The left wing panel of a 3 m survey aircraft has skins only 0.8 mm thick. Fill it so that they don't buckle at 4 g in hot sun, and so that spar and servo gear have a bed.

Use x left from the centreline, stations aft from the nose, z from the chord plane. The chord is 255 mm at x = 275, from station 412, and 154 at x = 1476, from station 947. The section is reflexed, 7.2% above and 4.8% below at 30% chord. End ribs stop at x = 295 and start at 1454.

Three carbon tubes run on the 30% line at z = 2.5: 19.85 mm thick to 562 mm from x = 275, 15.7 from 452 to 962, and 11.7 from 872 to 1,292. The elevon's hinge line runs from x = 808, station 808, to 1472, 1056; a 6 mm spar's front face lies 8.8 mm ahead of it. A 3 mm rib closes the wing beside the elevon, its inner face 4.5 mm inboard of the hinge line's start. Hinge shanks pass that spar by 8 mm at 40, 219, 445 and 660 mm along. A servo floor, top face at z = 4, fills the bay from 179 to 259 mm along, between hinge spar and tube. Five nuts, 6.4 mm across, stand 0.7 mm above it: 64 and 26 mm ahead of the hinge line at 226.5 mm along, 45 at 195.5, 27 at 191 and 60 at 247.5. A 10 mm plug with its lead must slide from station 548, z = 1.5, at the root to the servo. Forty a year.

Thin skins buckle because nothing holds them between ribs, so the core supports them over nearly all their area. The lower one is bare over the grooves and the servo pocket, but a 4 g pull-up stretches that skin. Rigid foam of 32 kg/m³ is light enough to fill the whole panel. I expect the skins to bear about 11 MPa and to wrinkle near 30; a loaded panel must confirm it.

The core is routed from board, from both sides, and lies 0.1 mm inside the skins for glue. It stops at 96% of the chord, where the section gets too thin to cut, and steps forward along the hinge spar.

All grooves open downwards, so one set-up cuts them and the tubes drop in before the lower skin goes on. They are 20, 16 and 12 mm wide with round tops that fit the tubes. A fourth, 12 mm wide, carries plug and lead towards the servo. A 10 mm groove leaves the 10 mm plug no play, so the plug jams; this one gives it 2 mm. Even so the plug misses the need to reach the servo, because only about 8 mm is left under the servo floor. The lead must therefore be drawn through bare and the plug put on at the root, from where it can slide back into the groove as far as that floor. To change a servo, the plug must come off its lead again. The lead engineer must choose between this and a notch in the floor, from its inboard edge to the servo, which would give the plug about 12 mm of height. The servo pocket is cut up to z = 4.1, with small recesses for the floor's nuts. Notches of 6 mm clear the hinge shanks, and a round relief lets the cutter finish the inner corner.

CAD program (CadQuery, mm):

```python
"""Wing core left, built as the right one and mirrored at the end.
The origin lies in the chord plane on the 30% line, at the brief's x = 275, station 488.5. x runs inboard along that line, so the tip lies at negative x; y runs forward, square to it, and z up."""

import math
import cadquery as cq

UP, DOWN = 1, -1
BOND = 0.1
STUB = [(-60, 240, 685), (0, 210, 688), (60, 240, 685), (120, 303, 679), (170, 355, 674), (220, 386, 670), (275, 412, 667)]
SKIN_WALL = 0.8
SEAM_X, ROOT_LE, ROOT_CHORD = STUB[-1][0], STUB[-1][1], STUB[-1][2] - STUB[-1][1]
TIP_X, TIP_LE, TIP_CHORD = 1476, 947, 154
CREST, UPPER, LOWER, EDGE = 0.3, 0.072, 0.048, 0.004  # section, 12% thick, in parts of the chord
REFLEX = {UP: 0.45, DOWN: 0.05}
SPAR_Z = 2.5
SPAR_TUBES = [(19.85, 16, -278, 562), (15.7, 12, 452, 962), (11.7, 9, 872, 1292)]
CORE_TAIL, CORE_RELIEF, LEAD_WAY_D, LEAD_WAY_END, HINGE_NOTCH, NUT_RECESS = 0.96, 8, 12, (57, -52), (6, 4), (8, 1)  # foam core; the lead's way gives the 10 mm plug 2 mm of play
RIB_PLY, HINGE_SPAR_PLY, SERVO_BAY = 3, 6, (-58, 22)
FITTING_WIDTH = 20
TIP_BLOCK_X = 1454
DOWEL_Z = 1.5
PLUG_STATION = 548
HINGE_INNER, HINGE_OUTER, HINGE_Z = (808, 808), (1472, 1056), 3
ELEVON_END_GAP = 1.5
HINGE_SPAR_FACE = 2.8
HINGE_PLACES = [40, 219, 445, 660]
HINGE_SHANK = 17
LINK_PLACE = 237
SERVO_AHEAD, SERVO_Z, SERVO_PLY = 53, -1, 4
COVER_POSTS = [(27, -46), (60, 10.5)]
SERVO_LUGS = [(-11, -8), (27, -8), (8, -39)]
SERVO_LUG = 2
ARM_PLANE = 2.5


def spot(x, station, z=0):
    return cq.Vector(x, -station, z)


def planform(x):
    """Station of the leading edge, and the chord, of the right panel."""
    t = (x - SEAM_X) / (TIP_X - SEAM_X)
    return ROOT_LE + t * (TIP_LE - ROOT_LE), ROOT_CHORD + t * (TIP_CHORD - ROOT_CHORD)


def prism(points, first, last):
    return cq.Workplane("XY", origin=(0, 0, first)).polyline(points).close().extrude(last - first)


def along(first, last):
    """A plane square to a spanwise line: x points forward, y up and z along the line."""
    way = (last - first).normalized()
    return cq.Plane(first, cq.Vector(0, 0, 1).cross(way), way)


def inside(plane, origin=(0, 0, 0), x=(1, 0, 0), z=(0, 0, 1)):
    """A plane given in the coordinates of another."""
    way = lambda v: plane.toWorldCoords(v) - plane.origin
    return cq.Plane(plane.toWorldCoords(origin), way(x), way(z))


def chord_line(part, z=0):
    return along(spot(SEAM_X, ROOT_LE + part * ROOT_CHORD, z), spot(TIP_X, TIP_LE + part * TIP_CHORD, z))


def meets(plane, other, ahead):
    """The x in plane at which it meets the upright face that lies ahead of the line of other."""
    return (ahead - other.toLocalCoords(plane.origin).x) / plane.xDir.dot(other.xDir)


def reaches(plane, x):
    """How far along the line of plane that x is reached."""
    return (x - plane.origin.x) / plane.zDir.x


WORLD = cq.Plane.XY()
SPAR = chord_line(CREST, SPAR_Z)
HINGE = along(spot(*HINGE_INNER, HINGE_Z), spot(*HINGE_OUTER, HINGE_Z))
LINK = inside(HINGE, (0, 0, LINK_PLACE))
CORE = cq.Plane((SPAR.origin.x, SPAR.origin.y, 0), SPAR.zDir, (0, 0, 1))
HINGES = [inside(HINGE, (0, 0, place)) for place in HINGE_PLACES]
WING_SERVO = inside(LINK, (SERVO_AHEAD, SERVO_Z - HINGE_Z, -ARM_PLANE), x=(-1, 0, 0))
SERVO_FLOOR = inside(LINK, (0, SERVO_Z - HINGE_Z + (SERVO_LUG + SERVO_PLY) / 2, 0), z=(0, -1, 0))


def servo_screws(plane, servo):
    """The places of a servo's three screws in a floor."""
    places = [plane.toLocalCoords(servo.toWorldCoords((x, 0, z))) for x, z in SERVO_LUGS]
    return [(place.x, place.y) for place in places]


HINGE_SPAR_FRONT, HINGE_SPAR_FROM = HINGE_SPAR_FACE + HINGE_SPAR_PLY, -ELEVON_END_GAP - RIB_PLY


def on_core(plane, x, y=0, z=0):
    """A point of another plane, in the core's plan."""
    point = CORE.toLocalCoords(plane.toWorldCoords((x, y, z)))
    return cq.Vector(point.x, point.y, 0)


CORE_ENDS = SEAM_X + FITTING_WIDTH + BOND, TIP_BLOCK_X - BOND
CORE_STEP = on_core(HINGE, HINGE_SPAR_FRONT + BOND, z=HINGE_SPAR_FROM - BOND)
SERVO_CEILING = SERVO_FLOOR.origin.z + SERVO_PLY / 2 + BOND
SERVO_NUTS = [*servo_screws(SERVO_FLOOR, WING_SERVO), *COVER_POSTS]
CORE_GROOVES = [*((cq.Vector(max(first, 0), 0, 0), cq.Vector(last, 0, 0), math.ceil(outside), SPAR_Z) for outside, _, first, last in SPAR_TUBES),
                (on_core(WORLD, SEAM_X, -PLUG_STATION), on_core(SERVO_FLOOR, *LEAD_WAY_END), LEAD_WAY_D, DOWEL_Z)]


def core_section(x):
    """The room inside the skins at x, with a blunt tail that lies behind the core."""
    (front, chord), wall = planform(x), SKIN_WALL + BOND
    crest, edge = CREST * chord - wall, EDGE * chord + SKIN_WALL - wall
    last = chord - 2 * wall - edge
    at = lambda aft, z: cq.Vector(x, -front - wall - aft, z)

    def side_edges(side):
        high = (UPPER if side == UP else LOWER) * chord - wall
        fall = (1, 1, 1 - (1 + REFLEX[side]) / 6, 1 - (1 + REFLEX[side]) / 2, 0)
        return [cq.Edge.makeEllipse(crest, high, at(crest, 0), cq.Vector(side, 0, 0), cq.Vector(0, 1, 0), 0, 90),
                cq.Edge.makeBezier([at(crest + (last - crest) * k / 4, side * (edge + (high - edge) * part)) for k, part in enumerate(fall)])]

    tail = cq.Edge.makeLine(at(last, edge), at(last, -edge))
    return cq.Wire.assembleEdges([*side_edges(UP), tail, *reversed(side_edges(DOWN))])


def core_plan():
    """Its corners, from the root's nose round by the trailing edge and the hinge spar to the tip's nose."""
    tail, (root, tip) = chord_line(CORE_TAIL), CORE_ENDS
    nose = lambda x: on_core(WORLD, x, 5 - planform(x)[0])
    step = inside(HINGE, (0, 0, HINGE_SPAR_FROM - BOND))
    spar_face = inside(HINGE, (HINGE_SPAR_FRONT + BOND, 0, 0))
    return [nose(root), on_core(tail, 0, z=reaches(tail, root)), on_core(step, meets(step, tail, 0)), CORE_STEP, on_core(spar_face, 0, z=reaches(spar_face, tip)), nose(tip)]


def servo_pocket():
    """Its corners in the core's plan; it runs out into the spar's groove and behind the core."""
    first, last = SERVO_BAY[0] - BOND, SERVO_BAY[1] + BOND
    ahead = lambda y: meets(inside(LINK, (0, 0, y)), SPAR, 0)
    return [on_core(SERVO_FLOOR, x, y) for x, y in ((0, first), (0, last), (ahead(last), last), (ahead(first), first))]


def slot(first, last, width, z):
    """A flat-topped slot with round ends, open below."""
    length = (last - first).Length
    plane = cq.Plane((first.x, first.y, z), last - first, (0, 0, 1))
    return cq.Workplane(plane).center(length / 2, 0).slot2D(length + width, width).extrude(-20)


def groove(first, last, width, z):
    """A round-topped groove with round ends, open below."""
    length, r = (last - first).Length, width / 2
    k = r * math.sqrt(0.5)
    top = (
        cq.Workplane(cq.Plane((first.x, first.y, z), last - first, (0, 0, 1)))
        .moveTo(-r, 0)
        .threePointArc((-k, k), (0, r))
        .lineTo(length, r)
        .threePointArc((length + k, k), (length + r, 0))
        .close()
        .revolve(180, (0, 0, 0), (1, 0, 0))
    )
    return slot(first, last, width, z).union(top)


def make_wing_core_right():
    """Rigid polystyrene foam of 32 kg/m3, bonded to both skins from the leading edge to 96% of the chord or the hinge spar, except where grooves and pocket open below.
    The skins are expected to wrinkle on it near 30 MPa, and to bear about 11 at 4 g in the sun.
    The panel is bonded in the bed that its skins were formed to, which sets its twist"""
    blank = cq.Solid.makeLoft([core_section(x) for x in (CORE_ENDS[0] - 2, CORE_ENDS[1] + 2)], True)
    core = cq.Workplane(obj=CORE.toLocalCoords(blank)).intersect(prism(core_plan(), -20, 20))
    for way in CORE_GROOVES:
        core = core.cut(groove(*way))
    core = core.cut(prism(servo_pocket(), -20, SERVO_CEILING))
    nuts = [on_core(SERVO_FLOOR, *nut) for nut in SERVO_NUTS]
    core = core.cut(cq.Workplane("XY").pushPoints(nuts).circle(NUT_RECESS[0] / 2).extrude(SERVO_CEILING + NUT_RECESS[1]))
    core = core.cut(cq.Workplane("XY").pushPoints([CORE_STEP]).circle(CORE_RELIEF / 2).extrude(20, both=True))
    for hinge in HINGES:
        core = core.cut(slot(on_core(hinge, 0), on_core(hinge, HINGE_SHANK), *HINGE_NOTCH))
    return core


result = make_wing_core_right().mirror("YZ")
```
